- Covers the fan's scroll in the bin of a robot vacuum cleaner and keeps blown air from returning to the intake.
- Datum, mm: fan's axis, x to the robot's left, y to its rear, heights from the scroll wall's rim.
- Scroll in an ABS tray: inner radius 25 about (−1.2, −1.7), wall 1.6 thick. Its outlet runs rearward from x −26 to 2.
- Impeller: 44 across, blades starting near radius 9.5, tops 0.6 below the rim, 13,000 rpm. It draws from above.
- Bin cover: underside at +7 out to radius 153 about (44, −115.5). Beyond that it is a hollow shoulder, open to the dust room, inside a skirt of inner radius 161.2.
- Above the outlet two walls are open up to their tops at +7: the tray's, 31.2 wide, radii 151.4 to 153, and the tub's, 28 wide, radii 159 to 160.8. Both are centred on (44, −115.5).
- Pressure below 1.1 kPa; fine dust; never opened.
- 300,000 a year.

The pressure is small: 1.1 kPa over some 2,000 mm² lifts the lid with less than 3 N. A flat ABS plate of 1.5 mm is stiff enough, and in the tray's own material it can be welded on without screws or a gasket.

The inlet is 22 mm across, so air enters just where the blades begin. The plate's flat underside runs 0.6 mm above the blades and limits the leak back over them.

A step 0.8 mm deep fits inside the front half of the scroll with 0.1 mm of play and places the shroud for welding, sideways and toward the front. Rearward it leaves 2.2 mm free, and after 0.5 mm the block described below would foul the bin cover's skirt. So the welding fixture must press the shroud forward until the step touches the wall.

Above the outlet, the shroud itself closes the two open walls. A curved upstand, 1.4 mm thick, fills the tray's gap, and a block 27.4 mm wide fills the tub's notch. Both end at +7 mm. There the upstand meets the bin cover, but the block, like the tub's wall, stands under the hollow shoulder. Some exhaust can still turn back: slits of 0.3 mm remain at each side of both, and one of 0.5 mm between block and skirt, in all some 20 mm² past the block. The tub's wall has much the same slit along its rear, so a taller block would gain little. Instead, the bin cover must get a rib under its shoulder, at radii 159 to 160, that comes down to +7 mm on the tub's wall and the block. Past the block that leaves the side slits, 2 × 0.3 × 7 mm or some 4 mm². Everything stands upright on the plate, for a straight pull.

The model, in CadQuery:

```python
"""Fan shroud, in the robot's coordinates: the brief's datum lies at (-44, 115.5, 63)."""

import math
import cadquery as cq

DRAFT = 0.6
THIN = 1.6
BIN_TOP = 70
FAN_AT = (-44, 115.5)
SHROUD_Z = 63
DUCT_X = (-70, -42)
VOLUTE = (FAN_AT[0] - 1.2, FAN_AT[1] - 1.7)  # the scroll opens clockwise, seen from above
TRAY_R, TUB_R = 153, 160.8
PLATE = 1.5


def band(x0, x1, r0, r1, z0):
    """A curved wall across the duct, between two radii about the origin, narrowing from z0 up to BIN_TOP."""
    inset = (BIN_TOP - z0) * math.tan(math.radians(DRAFT))

    def profile(low, high):
        return cq.Workplane("XZ").polyline(
            [(low, z0), (high, z0), (high - inset, BIN_TOP), (low + inset, BIN_TOP)]
        ).close()

    ring = profile(r0, r1).revolve(360, (0, 0), (0, 1))
    return ring.intersect(profile(x0, x1).extrude(-170))


duct_x = (DUCT_X[0] - 1.3, DUCT_X[1] + 1.3)
base = cq.Workplane("XY", origin=(0, 0, SHROUD_Z))

# the plate over volute and duct, trimmed to the tray's front and the tub's curve
duct = cq.Workplane("XY", origin=(duct_x[0], VOLUTE[1], SHROUD_Z)).box(
    duct_x[1] - duct_x[0], 170 - VOLUTE[1], PLATE, centered=False
)
tray = cq.Workplane("XY", origin=(-75, 86 + THIN + 0.2, SHROUD_Z)).box(150, 100, PLATE, centered=False)
plate = (
    base.pushPoints([VOLUTE])
    .circle(25 + 1.3)
    .extrude(PLATE)
    .union(duct)
    .intersect(base.circle(TUB_R - 2.5).extrude(PLATE))
    .intersect(tray)
    .cut(base.pushPoints([FAN_AT]).circle(22 / 2).extrude(PLATE))
)

# a step that locates it for welding, but not toward the rear
outer, inner = 25 - 0.1, 25 - 1.3
step = (
    cq.Workplane("XY", origin=(*VOLUTE, SHROUD_Z))
    .moveTo(-outer, 0)
    .threePointArc((0, -outer), (outer, 0))
    .lineTo(inner, 0)
    .threePointArc((0, -inner), (-inner, 0))
    .close()
    .extrude(-0.8)
)

tray_wall = band(*duct_x, TRAY_R - THIN, TRAY_R - 0.2, SHROUD_Z + PLATE)

# fills the tub's notch, but for narrow slits, to keep exhaust from getting back in
tub_wall = band(DUCT_X[0] + 0.3, DUCT_X[1] - 0.3, TUB_R - 2.8, TUB_R, SHROUD_Z)

result = plate.union(step).union(tray_wall).union(tub_wall)
```
